- Floor of the base of a portable wooden writing box, which stands on a table.
- Four walls stand round it, 460 x 256 mm outside. They can be rebated for it, up to 7.5 mm wide.
- Brass quarter-round strips of 4.5 mm radius run along the box's lower outside edges. Their inner faces lie 4.5 mm in from the outside and are glued to this part.
- Two small drawers, 35 mm high, slide on its upper face, below a board whose underside is 44 mm above this part's underside.
- Guides and end blocks for the drawers are glued on top, and baize underneath.
- It carries the box's 5 kg and a writer's hand, 50 N, passed to the table.
- Indoor humidity goes from 35 to 65% over the year. The glue joints and the brass must stay closed.
- 200 a year.

The trouble here is movement. The part is glued on all four sides with brass against its edges, and a solid mahogany board 247 mm wide would move about 2.5 mm over the year. Mahogany-faced plywood hardly moves, and its raw edges end up hidden.

It is 451 x 247 mm, which is the outside of the box less 4.5 mm all round, so its edges meet the backs of the brass strips. At 8 mm thick, the lower 4.5 mm of each edge backs the brass and the upper 3.5 mm is glued against the wall. Above it 36 mm remain for the 35 mm drawers.

The table supports it, so strength doesn't set the thickness. It is a plain rectangle sawn from sheet, and varnished only where nothing is glued to it, since the glue needs bare wood. The guides and end blocks are glued to the flat face, so it needs no grooves.

The model, in OpenSCAD:

```openscad
// Bottom.

$fn = 96;

WIDTH = 460;
DEPTH = 256;
PANEL = 8;
EDGE = 4.5; // radius of the quarter round
length = WIDTH - 2 * EDGE;
width = DEPTH - 2 * EDGE;
thickness = PANEL;

translate([-length / 2, -width / 2, 0])
    cube([length, width, thickness]);
```
